This back shuts the chambers, stops the wires and limits the springs of a DIN rail supply's five-pole mains terminal, 30,000 a year.

In mm: x from each pole's centre, y from the wire axis toward its contact face at 1.2, z inward from the entry face. Pole pitch is 5.3.

- Housing, in PA6 V0: ends at z 21, 28.0 wide, y −18.6 to 3.5 outside; chambers 4.6 × 19.6 there, centred at x 0.3, y −7.8.
- Copper bars and the springs' fixed legs end at z 19.5. Each bar has two pins, 0.6 (x) × 1.2, at x 2.1, y −1 and −10, entering a board at z 22.3.
- Hairpin springs: bow centre at y −13.6, z 7.8, inner radius 2.65. The free leg leans 60° to the wire and may swing about 20°.

Wires push with 40 N. Neighbouring poles carry 240 V AC, so lengthen the surface path between them.

This moulding closes the chambers, stops the wires and keeps a screwdriver from overbending the springs. It is PA6 V0, like the housing, so the two can be welded together. Ultrasound needs a thin edge to melt first: between two flat faces the heat spreads, and the weld is weak and uneven. So a ridge 0.4 mm high and 0.5 mm wide runs round all five plugs on the plate's housing side. The housing's rim is only 0.8 mm wide at its narrowest, which leaves about 0.15 mm on either side of the ridge. The ridge melts as the plate is pressed onto the rim.

The plate is 1.3 mm thick and fills the space between housing and board. Five plugs reach 1.5 mm into the chambers, with about 0.08 mm play a side. They hold the bars and springs in place and stop a wire pushed in with 40 N on 2.8 mm of nylon. Away from the pins, they also lengthen the surface path between poles from 0.7 to 1.5 + 0.7 + 1.5 = 3.7 mm.

From each plug a rib reaches into its hairpin. Its round nose leaves the bow 0.7 mm to flex, and its sloping face stops the leg after about 20°. The rib ends at least 2.8 mm short of the contact face, which leaves the wire its path.

Ten slots let the solder pins through.

The part in build123d (millimetres):

```python
"""Input back."""

from math import cos, radians, sin, tan
from build123d import *


class Clamp:
    """Sizes of one pole's clamp."""
    def __init__(self, *sizes):
        (self.room, self.span, self.funnel, self.throat, self.bore, self.bar_t, self.bar_r,
         self.pins, self.pin_w, self.spring_t, self.bow, self.swing) = sizes


class Block:
    """Sizes of a terminal block, and its clamp."""
    def __init__(self, *sizes):
        (self.poles, self.pitch, self.width, self.above, self.below, self.proud, self.depth,
         self.mouth, self.release, self.release_y, self.clamp) = sizes


PANEL_T = 2
PLAY = 0.1
DRAFT = 0.6
MEDIUM = Clamp(4.2, 18, 11.2, 1.2, 3, 0.6, 0.5, (-1, -10), 1.2, 0.55, 3.2, 19.5)  # 0.75 to 2.5 mm2 stripped 10, collared ferrules to 1.5 mm2
SMALL = Clamp(4.2, 13.5, 8.4, 0.9, 2.4, 0.6, 0.5, (-1,), 1, 0.4, 2.4, 19.5)  # to 1.5 mm2 stripped 8
INPUT = Block(5, 5.3, 27.6, 3.3, 10.4, 1.5, 21, (4.6, 4.6), (2.8, 3), 4.4, MEDIUM)
ALARM = Block(2, 5.2, 12, 4.3, 9.6, 0.5, 16, (3.7, 3.7), (3.4, 2.3), 4, SMALL)
FACE_T = 1.5
CELL_T = 1
BACK_T = 1.3
PLUG_H = 1.5
RIDGE_W = 0.5
RIDGE_H = 0.4
SLOPE = 60
BOW_ROOM = 0.7
CUT, KEEP = Mode.SUBTRACT, Mode.INTERSECT
UNDER = (Align.CENTER, Align.CENTER, Align.MAX)


def outline(corners):
    """A face from corners (u, v), or (u, v, radius) where they are rounded."""
    with BuildSketch() as sketch:
        Polygon(*[c[:2] for c in corners], align=None)
        for u, v, r in (c for c in corners if len(c) == 3):
            fillet(sketch.vertices().sort_by_distance((u, v))[0], r)
    return sketch.sketch


def hairpin(r, opening, fixed, free):
    """Corners of a bow about the origin: its fixed leg runs along v, and its free leg opens toward u."""
    a = radians(opening)
    return [(-r, fixed), (-r, -r / tan(a / 2), r), (r * cos(a) + free * sin(a), free * cos(a) - r * sin(a))]


def poles(block):
    return [(k - (block.poles - 1) / 2) * block.pitch for k in range(block.poles)]


def shoulder(block):
    """Where (z) a block widens behind the panel, on which it bears when a wire is pulled."""
    return block.proud + PANEL_T + PLAY


def cage(c):
    """A current bar's outer faces: the free edges of its flanges and its web (x), under the spring and over the wire (y)."""
    web = (c.room + c.bar_t) / 2
    return web - c.room + PLAY, web, c.throat - c.span - c.bar_t, c.throat + c.bar_t


def bow(block):
    """Centre (y, z) of a clamp spring's bow."""
    c = block.clamp
    return c.throat - c.span + c.bow, shoulder(block) + CELL_T + c.bow


def block_plan(block, grown=0):
    """A block's outline behind the panel."""
    low = cage(block.clamp)[2] - CELL_T
    with BuildSketch() as plan, Locations((0, (block.above + low) / 2)):
        RectangleRounded(block.width + 2 * grown, block.above - low + 2 * grown, 0.3 + grown)
    return plan.sketch


def pin_slots(block):
    """Where the bars' pins pass: through the back, or sideways out of the alarm block."""
    c = block.clamp
    size = (block.below, PLUG_H) if block is ALARM else (c.pin_w + 2 * PLAY, PLUG_H + BACK_T)
    with BuildPart() as slots:
        with Locations(*[(x + c.room / 2, y - c.pin_w / 2 - PLAY, block.depth - PLUG_H) for x in poles(block) for y in c.pins]):
            Box(c.bar_t + 0.5, *size, align=(Align.CENTER, Align.MIN, Align.MIN))
    return slots.part


def spring_ribs(block):
    """Each rib leaves its spring's bow room to flex; its back stops the leg at full swing."""
    c, (y, z) = block.clamp, bow(block)
    with BuildPart() as ribs:
        with BuildSketch(Plane.XY.offset(FACE_T)), Locations(*[(x, c.throat - c.bore) for x in poles(block)]):
            Rectangle(0.4 * c.room, c.span, align=(Align.CENTER, Align.MAX))
        extrude(amount=block.depth - PLUG_H - FACE_T, taper=-DRAFT)
        with BuildSketch(Plane.YZ), Locations(Location((y, z), DRAFT)):
            add(outline(hairpin(c.bow - c.spring_t - BOW_ROOM, SLOPE + DRAFT - c.swing + 2, block.depth, 2 * block.depth)))
        extrude(amount=block.width, both=True, mode=KEEP)
    return ribs.part


block = INPUT

c, end = block.clamp, block.depth
grown = end * tan(radians(DRAFT))
with BuildPart() as back:
    with BuildSketch(Plane.XY.offset(end)):
        add(block_plan(block, grown))
    extrude(amount=BACK_T)
    low = cage(c)[2] - CELL_T
    for side, mode in ((1, Mode.ADD), (-1, CUT)):  # a pointed ridge round all the plugs, which melts in welding
        with BuildSketch(Plane.XY.offset(end)), Locations((0, (block.above + low) / 2)):
            Rectangle(block.width - 0.4 + side * RIDGE_W, block.above - low - 0.4 + side * RIDGE_W)
        extrude(amount=-RIDGE_H, taper=side * 30, mode=mode)
    with Locations(*[(x + c.bar_t / 2, c.throat - c.span / 2, end) for x in poles(block)]):
        Box(c.room + grown, c.span + 2 * c.bar_t + grown, PLUG_H, align=UNDER)
    add(spring_ribs(block))
    add(pin_slots(block), mode=CUT)

result = back.part
```
